The hollow upper arm of a robot has a long service opening, through which fitters reach the cables. Close it. Datum: the centre of the opening.

The opening is 66 mm wide and 290 mm long, with rounded corners. Round it lies a flat machined face, 100 × 324 mm. The face has eight M5 threads at 42 mm to each side of the centre line, at ±47 and ±140 mm along it. They run right through the wall into the hollow arm. A soft nitrile gasket, 1.5 mm thick, goes between and should be squeezed to about 1.2 mm. The arm swings at up to 160°/s, so weight counts. Outside there is spatter, dust and hose water, and the cover shows. Fitters open it perhaps once a year. Plan for 500 a year.

The face is flat and nothing sits on the cover, so a plain sheet will do, with no ribs or bends. Aluminium 5052-H32 is light, resists water and takes paint. At 3 mm thick the cover weighs about 100 × 324 × 3 × 2.7 / 10⁶ = 0.26 kg; steel would be about three times that.

The outline matches the machined face, with 20 mm corner radii, so the gasket is covered to its edge. Eight 5.5 mm holes take the M5 screws with a little play. Water can creep under the screw heads and down the threads into the arm, which the gasket does not stop. So the screws go in with a medium-strength thread locker that also seals, put on afresh each time the cover is closed. Each hole lies between the opening and the outer edge, with about 5 mm of metal outside it.

Along the sides the screws are 93 to 94 mm apart. The sheet lifts slightly between them, so the seal at mid-span is to be tested with a hose. Laser cutting gives the outline and holes in one step; the edges are then broken and the cover is painted.

The model, in FreeCAD:

```python
"""Arm cover."""

import FreeCAD as App
import Part
from FreeCAD import Vector


def grid(width, height):
    return [(a * width / 2, b * height / 2) for a, b in ((-1, -1), (1, -1), (1, 1), (-1, 1))]


ARM_COVER = (100, 324)
ARM_COVER_TAPS = grid(84, 280) + grid(84, 94)
SHEET = 3

width, height = ARM_COVER
plate = Part.makeBox(width, height, SHEET, Vector(-width / 2, -height / 2, 0))
plate = plate.makeFillet(20, [e for e in plate.Edges if e.BoundBox.ZLength > SHEET / 2])

holes = [Part.makeCylinder(5.5 / 2, SHEET + 2, Vector(u, v, -1)) for u, v in ARM_COVER_TAPS]

result = plate.cut(holes)
Part.show(result)
```
